This cap closes the rear of a 42 mm square motor and carries its rear bearing. h is measured rearward from the stator's end face; y points to the lead side.
- Stator bore 25.00 mm; the rotor ends 1.6 mm inside it.
- Bearing outer ring 16 mm, sliding, h = 1.4 to 6.4, 27 N radial. Behind it a 0.15 mm shim and a wave washer, 12 to 15.7 mm across and 0.4 mm high, pressing with up to 22 N.
- 5 mm shaft to h = 8.7, open behind for a fibre.
- M3 screws on a 31 mm square; heads 5.6 × 2.4 mm, undersides at h = 6.
- Coil former 37.3 mm across flats, with a 26.6 mm bore, to h = 2.7. Four posts at (±17.6, 9.1) and (±9.1, 17.6), 1.8 mm heads, to h = 5.05. Board 36.4 mm across flats, with a 27.2 mm bore, h = 3.75 to 4.55, with ears of 1.35 mm radius round the posts, and cut back to 4.7 mm radius round the screws.
- Lead guide: 8.2 mm wide, 10.5 mm below y = 19.65, 6.35 mm high; pulls outward with 30 N.
- Room to h = 12. Yearly need 100,000.

Casting in A380 forms the recess, notch and screw holes in one shot, which leaves only the inner side for the lathe. There the stack face, a 24.98 mm spigot and the 16.01 mm bearing seat are turned in one chucking, so the bearing sits true to the stator bore. The seat floor lies at h = 6.95, which gives the washer its 0.4 mm.

The cap is 9.2 mm long. That leaves a 2 mm floor behind the board and sinks the screw heads 0.8 mm. The recess steps in at h = 3.6 round the screws, so at least 2.4 mm of metal stays under each head. Four 4 mm pockets clear the posts and the board's ears.

The lead notch is 8.5 mm wide at the outside and 10.8 mm further in. The step stops the guide's flanges and takes the 30 N pull. A 9 mm opening leaves the shaft bore free.

CAD program (build123d, mm):

```python
"""Rear cap. z = 0 on its outer face, and z points to the stator, so h = 9.2 - z.

Stations (..._AT) are measured rearward from the motor's mounting face.
"""

from functools import cache
from math import radians, tan
from build123d import *

FRAME = 42
HOLE_SQUARE = 31
SHEET = 0.35
STATOR_SHEETS = 32  # the stack is gauged under load, and passes within 0.15 of its length
CORE_SHEETS = 10  # in each of the two rotor cores
POLES = 8
POLE_PITCH = 360 / POLES
BORE_D = 25
MAGNET_T = 1.2
BEARING_D = 16
BEARING_W = 5
WASHER_GAP = 0.4
SHIM_T = 0.15
ROTOR_END_GAP = 0.3  # to the front spigot; 0.5 is left to the rear one, of which a push on the shaft takes 0.2
FRONT_L, REAR_L = 7.6, 9.2
CAP_CORNER = 4
CAP_CORNER_R = 1.5
CAP_EDGE_R = 0.7
OPENING_D = 9
OUTSIDE_DRAFT, PIN_DRAFT, INSIDE_DRAFT, CAST_R, STOCK = 1, 2, 3, 0.8, 0.4
RECESS, RECESS_R, CAP_FLOOR = 19.1, 2, 2  # eight-sided room for the coil ends, from the axis
HUB_D = BORE_D + 2 * STOCK
SPIGOT_D, SPIGOT_H, SPIGOT_RELIEF, SPIGOT_CHAMFER = 24.98, 1.1, 0.2, 0.3  # centres the cap in three sheets of the stator
SEAT_D, SEAT_CHAMFER = 16.01, 0.3  # 16 H7
LEDGE_DEPTH, DEEP_RECESS, SCREW_PAD_R = 3.6, 18.7, 4.2  # the rear cap's recess steps in round the screw heads
COUNTERBORE_D, SCREW_HOLE_D = 6.2, 3.6
SCREW_L = 20
MOUNTING_DEPTH, DEPTH_RESERVE = 4.5, 0.3  # NEMA 17 free thread; the reserve covers a short stack (0.15) and the caps (0.15)
NOTCH_W, NOTCH_L = 8.5, 6.5
NOTCH_STEP_W, NOTCH_STEP_Y = 10.8, 19.8  # keeps the lead guide in
POCKET_D, POCKET_PLAY = 4, 0.7  # room round and over a post of an insulator
POST_OUT = 18.9
POST_SIDE = 6
PEG_HEAD_H = 0.5
CONDUCTOR_D = 0.5
LEAD_H = 3.5  # the front pair, behind the stack
COMB_FROM = 16.7
BOARD_T = 0.8
STACK_L = STATOR_SHEETS * SHEET
CORE_L = CORE_SHEETS * SHEET
ROTOR_L = 2 * CORE_L + MAGNET_T
STACK_END_AT = FRONT_L + STACK_L
BODY_L = STACK_END_AT + REAR_L
FRONT_BEARING_AT = 1
ROTOR_AT = FRONT_L + SPIGOT_H + ROTOR_END_GAP
SPACER_L = ROTOR_AT - FRONT_BEARING_AT - BEARING_W
REAR_BEARING_AT = ROTOR_AT + ROTOR_L + SPACER_L
SHIM_AT = REAR_BEARING_AT + BEARING_W
REAR_SEAT_FLOOR = BODY_L - SHIM_AT - SHIM_T - WASHER_GAP
SCREW_HEAD_AT = MOUNTING_DEPTH + DEPTH_RESERVE + SCREW_L
BOARD_H = LEAD_H + CONDUCTOR_D / 2  # the board's edge lies between the stripped ends of the two pairs
BOARD_TOP = BOARD_H + BOARD_T
UPWARD = (Align.CENTER, Align.MIN)


def turned(point, angle):
    return tuple(Vector(point).rotate(Axis.Z, angle))[:2]


def screw_places():
    return GridLocations(HOLE_SQUARE, HOLE_SQUARE, 2, 2)


def by_slot(slot, out=POST_OUT):
    """The place beside a slot, on the side of its slanted pole."""
    return turned((out, POST_SIDE), slot * POLE_PITCH) if slot % 2 else turned((out, -POST_SIDE), (slot + 1) * POLE_PITCH)


FRONT_POSTS = [by_slot(k) for k in range(POLES)]
REAR_POSTS = FRONT_POSTS[:POLES // 2]


@cache
def octagon(apothem):
    with BuildSketch() as sketch:
        RegularPolygon(apothem, POLES, major_radius=False, rotation=POLE_PITCH / 2)
    return sketch.sketch


def cap_outside(length, face_stock):
    """The drafted block of a cap, with stock on the face that meets the stack."""
    with BuildPart() as block:
        with BuildSketch(Plane.XY.offset(length + STOCK)) as outline:
            Rectangle(FRAME, FRAME)
            chamfer(outline.vertices(), CAP_CORNER)
            fillet(outline.vertices(), CAP_CORNER_R)
        extrude(amount=-(length + STOCK + face_stock), taper=OUTSIDE_DRAFT)
        fillet(block.edges().group_by(Axis.Z)[0], CAP_EDGE_R + face_stock)
    return block.part


def cone(d, start, end, draft, tip_r=0):
    """A round boss or core pin: d across at its start, and narrower by the draft toward its end."""
    with BuildPart() as pin:
        with BuildSketch(Plane.XY.offset(start)):
            Circle(d / 2)
        extrude(amount=end - start, taper=draft)
        if tip_r:
            fillet(pin.edges().sort_by(Axis.Z)[-1 if end > start else 0], tip_r)
    return pin.part


def with_draft(size, depth, draft):
    """The size at the mouth of a hole that has this size so far down."""
    return size + 2 * depth * tan(radians(draft))


def recess(outline, length, top, floor, hub=False):
    """The steel that forms a recess from top down to floor; a hub rises in its middle."""
    with BuildPart() as steel:
        extrude(Plane.XY.offset(top) * outline, floor - top, taper=INSIDE_DRAFT)
        if hub:
            add(cap_hub(length), mode=Mode.SUBTRACT)
            fillet(steel.edges().group_by(Axis.Z)[0], CAST_R)
    return steel.part


def post_pocket(length, post_h):
    return cone(POCKET_D, length + STOCK, length - post_h - POCKET_PLAY, INSIDE_DRAFT, CAST_R)


def cap_hub(length):
    top = length + SPIGOT_H + STOCK
    return cone(with_draft(HUB_D, top - CAP_FLOOR, PIN_DRAFT), CAP_FLOOR, top, PIN_DRAFT)


@cache
def coil_recess():
    with BuildSketch() as outline:
        add(octagon(RECESS))
        fillet(outline.vertices(), RECESS_R)
    return outline.sketch


@cache
def deep_recess(inset=0):
    with BuildSketch() as outline:
        add(octagon(DEEP_RECESS - inset))
        with screw_places():
            Circle(SCREW_PAD_R + inset, mode=Mode.SUBTRACT)
        fillet(outline.vertices(), RECESS_R - inset)
    return outline.sketch


def cap_turning(length, seat_floor):
    """What the lathe takes off the inner side: stack face, spigot and bearing seat, all in one chucking."""
    top, spigot, seat = length + SPIGOT_H, SPIGOT_D / 2, SEAT_D / 2
    with BuildPart() as cut:
        with BuildSketch(Plane.XZ):
            Polygon((0, seat_floor), (seat, seat_floor), (seat, top - SEAT_CHAMFER), (seat + SEAT_CHAMFER, top),
                    (spigot - SPIGOT_CHAMFER, top), (spigot, top - SPIGOT_CHAMFER), (spigot, length - SPIGOT_RELIEF),
                    (spigot + 1, length - SPIGOT_RELIEF), (spigot + 1, length), (FRAME, length), (FRAME, top + 1), (0, top + 1), align=None)
        revolve(axis=Axis.Z)
    return cut.part


@cache
def rear_outside():
    depth = BODY_L - SCREW_HEAD_AT
    with BuildPart() as body:
        add(cap_outside(REAR_L, 0))
        with screw_places():
            add(cone(with_draft(COUNTERBORE_D, depth, INSIDE_DRAFT), 0, depth, INSIDE_DRAFT), mode=Mode.SUBTRACT)
    return body.part


@cache
def rear_casting():
    parting, ledge, head = REAR_L + STOCK, REAR_L - LEDGE_DEPTH, BODY_L - SCREW_HEAD_AT
    with BuildPart() as casting:
        add(rear_outside())
        add(recess(coil_recess(), REAR_L, parting, ledge), mode=Mode.SUBTRACT)
        add(cap_hub(REAR_L))
        add(recess(deep_recess(), REAR_L, ledge, CAP_FLOOR, hub=True), mode=Mode.SUBTRACT)
        with Locations(*REAR_POSTS):
            add(post_pocket(REAR_L, BOARD_TOP + PEG_HEAD_H), mode=Mode.SUBTRACT)
        add(cone(BEARING_D - STOCK, parting + SPIGOT_H, REAR_SEAT_FLOOR + STOCK, INSIDE_DRAFT, CAST_R), mode=Mode.SUBTRACT)
        add(cone(with_draft(OPENING_D, REAR_SEAT_FLOOR + STOCK, INSIDE_DRAFT), REAR_SEAT_FLOOR + STOCK, 0, INSIDE_DRAFT), mode=Mode.SUBTRACT)
        with screw_places():
            add(cone(with_draft(SCREW_HOLE_D, parting - head, PIN_DRAFT), parting, head, PIN_DRAFT), mode=Mode.SUBTRACT)
        with BuildSketch(Plane.XY.offset(REAR_L - NOTCH_L)):  # stepped notch for the lead guide
            with Locations((0, COMB_FROM)):
                Rectangle(NOTCH_W, FRAME / 2, align=UPWARD)
                Rectangle(NOTCH_STEP_W, NOTCH_STEP_Y - COMB_FROM, align=UPWARD)
        extrude(amount=NOTCH_L + STOCK, taper=-OUTSIDE_DRAFT, mode=Mode.SUBTRACT)
    return casting.part


with BuildPart() as cap:
    add(rear_casting())
    add(cap_turning(REAR_L, REAR_SEAT_FLOOR), mode=Mode.SUBTRACT)

result = cap.part
```
